In our wiper gearbox the crank pin hangs down through a connecting rod and could drop out of the crank. We want a small foot on its lower end that rides on the aluminium cover and stops that.

Measure down from the rod's underside. The pin ends there in a steel head, 11 mm across and 1.8 mm high, with its lower edge rounded to 0.8 mm. The cover's floor is 4.3 mm down. The foot goes round with the pin on a 26 mm radius at up to about 70 turns a minute, in a little grease, and carries only the weight of rod and pin. It must stay on the head while the linkage is handled; afterwards the floor keeps it in. Allow 0.2 mm play. Nothing else is within 9 mm of the pin's axis at this level.

Quantity: 200,000 a year.

Acetal slides on cast aluminium with little grease and doesn't scratch it. At 0.19 m/s and almost no load, wear isn't a concern. The cap is injection moulded.

It is a cup, 14 mm across and 4 mm high. Its rim stays 0.1 mm short of the rod, so it seats on the head and not on the plate. The sole is 2.3 mm thick and ends 0.2 mm above the floor. That gap is all the pin can drop. The sole's edge is rounded to 1 mm, so it rides over grease and cast marks.

The bore is 10.9 mm on the 11 mm head, a light press fit. Because the head's edge is rounded, only about 0.9 mm of straight wall grips. That is little, but it only has to last until the cover is on.

CAD program (CadQuery, mm):

```python
"""Sliding cap."""

import cadquery as cq

WALL = 2.5
COVER_FOOT = -24.5
SHANK_D = 8
SET_BRIM = 1.5
SET_H = 1.8
SLIDING_CAP_D = 14
LINK_BUSH = (8, 10, 5.5)
LINK_FLANGE = (15, 1)
ROCKER_Z = -13
END_PLAY = 0.2
ROD_Z = ROCKER_Z - END_PLAY - LINK_BUSH[2] + LINK_FLANGE[1]

r, bore, foot = SLIDING_CAP_D / 2, SHANK_D / 2 + SET_BRIM - 0.05, COVER_FOOT + WALL + END_PLAY - ROD_Z

result = (
    cq.Workplane("XZ")
    .polyline([(0, foot), (r - 0.1, foot), (r, -0.1), (bore, -0.1), (bore, -SET_H), (0, -SET_H)])
    .close()
    .revolve(360, (0, 0), (0, 1))
    .faces("<Z")
    .edges()
    .fillet(1)
)
```
